- Closes the battery opening in the flat tail of an outdoor robot against rain, and holds the battery drawer shut.
- Heights are from the road, widths from the middle.
- Opening: 93.5 mm to each side, from 144.5 to 288 mm high.
- Threads in the tail for M5 screws: 103 mm to each side, 180 and 255 mm high.
- The drawer's outer end carries two M5 studs, 12 mm to each side and 166 mm high, which fix it to this part.
- A 3 mm foam gasket lies between this part and the tail, squeezed to 2 mm.
- Above: a drip lip with its underside at 293.5 mm, standing 6.5 mm out from the tail.
- Below: a tow hitch plate with its top edge at 137 mm.
- Seen by everyone behind the robot. Made twice a year.

The drawer does the guiding, so the door can be a flat cover that moves with it. It is laser-cut from 1.5 mm stainless 304 and brushed, which suits a visible face in the rain.

It measures 222 × 153 mm. At the sides it overlaps the opening by 17.5 mm, since the screws and the gasket both need that land. Above and below there is room for only 4.5 and 5 mm. The top edge stays 1 mm under the drip lip, and the lower one clears the hitch plate by 2.5 mm.

On the squeezed gasket its face stands 3.5 mm out from the tail, 3 mm inside the lip, so water drips past it.

Four 5.5 mm holes take the closing screws and two more the drawer's studs. The corners have a 6 mm radius, and the cut edges are broken by 0.3 mm.

The part in build123d (millimetres):

```python
"""Battery door, drawn lying flat: x runs from the middle, y is the height above the road, and z points out from the gasket."""

from build123d import *

SIDES = (1, -1)  # right, left, seen from behind
BREAK = 0.3  # chamfer round the door's outline, on both faces, dressed after cutting
CLEAR = {3: 3.4, 4: 4.5, 5: 5.5, 6: 6.6, 8: 9, 16: 16.2}  # holes for screws
SKIN = 1.5
DOOR_HALF, DOOR_Z, DOOR_TOP = 111, 139.5, 292.5  # battery door
DOOR_SCREWS = [(s * 103, z) for s in SIDES for z in (180, 255)]
CROSS_TOP = 143
STUD_X = 12
STUD_UP = 20
GLIDE = (30, 19, 3)
TRAY_Z = CROSS_TOP + GLIDE[2]
CUT = Mode.SUBTRACT


def cut_edges(sheet, t):
    """The edges along both faces of a sheet where it was cut. Round holes are left out."""
    cuts = sheet.faces().filter_by(lambda f: 2 * f.area < t * sum(e.length for e in f.edges()) and not any(e.is_closed for e in f.edges()))
    return cuts.edges().filter_by(lambda e: sum(e in f.edges() for f in cuts) == 1)


def door_shape():
    with BuildSketch() as shape:
        with Locations((0, (DOOR_Z + DOOR_TOP) / 2)):
            RectangleRounded(2 * DOOR_HALF, DOOR_TOP - DOOR_Z, 6)
        with Locations(*DOOR_SCREWS):
            Circle(CLEAR[5] / 2, mode=CUT)
    return shape.sketch


dressed = True

with BuildPart() as door:
    extrude(door_shape(), SKIN)
    with Locations(*[(s * STUD_X, TRAY_Z + STUD_UP) for s in SIDES]):
        Hole(CLEAR[5] / 2)
    if dressed:
        chamfer(cut_edges(door, SKIN), BREAK)

result = door.part
```
